A one-piece cover band is wanted round the middle of our robot. Datum: robot centre on the floor, y rearward.

It stands on a light strip at height 217 and should be flush with it there: 594 x 750, corners R160, crowned ends R785. The strip's lip, 8 high, is bonded inside. The upper covers begin at 359.

It rests on four tabs, tops at 354, tapped M5 at (±269, ±156). It is lowered from above over a tower 500 wide, with wiring out to y ±325. It must also pass four pairs of tabs that reach x ±285 between y ±171 and ±201.

At the rear sits a control panel 329 wide, from height 252.5 up, lower corners R9.5, which laps 12 behind the band. The panel has its own support against blows. Visible surface, indoor knocks; 200 a year.

A ring this size would need a very large injection tool, which 200 a year don't repay. I vacuum-form it from 5 mm ABS in a hollow tool, so that the visible outside takes the tool's surface. The draw spreads 0.41 m² of sheet over 0.73 m², about 1.8 times as much, which leaves 2.8 on average for the drawn wall of 3. A plug stretches the sheet first, so that the edge round the flange doesn't thin much further. Toward the lower rim, where the sheet is clamped, the wall stays thicker than 3. Where the strip's lip and the panel's lap are bonded, I have the inside milled down to 3, so that both sit flush. It needs draft to release, so the sides lean in by 1.2 degrees, about 3 mm over the height of 140.

The top turns inward as a flange, which stiffens the ring and rests on the four tabs. Its opening is 516 wide, 8 clear of the tower on each side, and long enough for the wiring. Four notches, open to x ±286.5 and 40 long, let the other tabs pass. The fixing holes are 5.5, so the shell can be shifted a little before it is screwed down.

The rear notch is 330 wide with R10 corners and starts at 252, a gap of 0.5 round the panel. It is open at the top, so flange and notch are both routed from above in one clamping.

CAD program (FreeCAD, mm):

```python
"""Lower shell."""

import math
import FreeCAD as App
import Part
from FreeCAD import Vector

SIDES = (1, -1)
CLEAR = {3: 3.4, 4: 4.5, 5: 5.5, 6: 6.6, 8: 9}  # clearance holes, ISO 273
HALF_W, HALF_L, CORNER_R, CROWN_R = 312, 390, 175, 800
CORNER_X, CROWN_Y = HALF_W - CORNER_R, HALF_L - CROWN_R
CORNER_Y = CROWN_Y + math.sqrt((CROWN_R - CORNER_R) ** 2 - CORNER_X**2)
WALL = 3
DRAFT = 1.2  # degrees on the upright faces of the covers
SLOPE = math.tan(math.radians(DRAFT))
SHELL_INSET, SHELL_Z, SEAM_Z, SHELL_R, SHELL_EDGE = 15, 217, 357, 5, 54
PASS_X, PASS_Y, PASS_R = 286.5, (166, 206), 6  # notches that pass the cover tabs
FASCIA_W = 330
FASCIA_Z = 252
FASCIA_R = 10
TUBE = 30
POST_X = 235
POST_Y = 156
TAB_HOLE = 19


def grid(pitch, at=(0, 0)):
    """The corners of a rectangle of holes."""
    return sorted({(at[0] + a * pitch[0] / 2, at[1] + b * pitch[1] / 2) for a in SIDES for b in SIDES})


def drill(piece, z, points, d, depth):
    """Holes that go from the height z down into the piece."""
    return piece.cut([Part.makeCylinder(d / 2, depth, Vector(x, y, z - depth)) for x, y in points])


def plan(inset, z=0):
    reach = (CROWN_R - inset) / (CROWN_R - CORNER_R)
    x, y = CORNER_X * reach, CROWN_Y + (CORNER_Y - CROWN_Y) * reach
    half_turn = math.atan2(CORNER_Y - CROWN_Y, CORNER_X) / 2
    mid_x = CORNER_X + (CORNER_R - inset) * math.cos(half_turn)
    mid_y = CORNER_Y + (CORNER_R - inset) * math.sin(half_turn)
    edges = []
    for s in SIDES:
        side = s * (HALF_W - inset)
        start, end = Vector(side, s * CORNER_Y, z), Vector(-side, s * CORNER_Y, z)
        right, left = Vector(s * x, s * y, z), Vector(-s * x, s * y, z)
        edges += [
            Part.LineSegment(Vector(side, -s * CORNER_Y, z), start).toShape(),
            Part.Arc(start, Vector(s * mid_x, s * mid_y, z), right).toShape(),
            Part.Arc(right, Vector(0, s * (HALF_L - inset), z), left).toShape(),
            Part.Arc(left, Vector(-s * mid_x, s * mid_y, z), end).toShape(),
        ]
    return Part.Wire(edges)


def rounded_box(size, corner, r, axis):
    """A box with round edges along one axis."""
    box = Part.makeBox(*size, corner)
    edges = [e for e in box.Edges if abs(e.tangentAt(e.FirstParameter).dot(axis)) > 0.9]
    return box.makeFillet(r, edges)


def notch(width, z, r, y, reach):
    """A notch with round corners, open at the top, on a plane across the robot."""
    return rounded_box((width, 2 * reach, 200), Vector(-width / 2, y - reach, z), r, Vector(0, 1, 0))


def shell_body(wall=0, low=SHELL_Z):
    top = SEAM_Z - wall
    body = Part.makeLoft([plan(SHELL_INSET + wall + (z - SHELL_Z) * SLOPE, z) for z in (low, top)], True, True)
    if wall < SHELL_R:
        body = body.makeFillet(SHELL_R - wall, [e for e in body.Edges if e.CenterOfMass.z > top - 0.01])
    return body


def shell_opening(z, height):
    opening = [Part.Face(plan(SHELL_EDGE, z)).extrude(Vector(0, 0, height))]
    width = PASS_Y[1] - PASS_Y[0]
    for s in SIDES:
        corner = Vector(-PASS_X, s * sum(PASS_Y) / 2 - width / 2, z)
        opening.append(rounded_box((2 * PASS_X, width, height), corner, PASS_R, Vector(0, 0, 1)))
    return opening


SHELL_SCREWS = grid((2 * (POST_X + TUBE / 2 + TAB_HOLE), 2 * POST_Y))

shell = shell_body().cut(shell_body(WALL, SHELL_Z - 5))
for cutter in shell_opening(SEAM_Z - 10, 20):
    shell = shell.cut(cutter)
shell = shell.cut(notch(FASCIA_W, FASCIA_Z, FASCIA_R, HALF_L, 90))
shell = drill(shell, SEAM_Z, SHELL_SCREWS, CLEAR[5], WALL)

result = shell.removeSplitter()
Part.show(result)
```
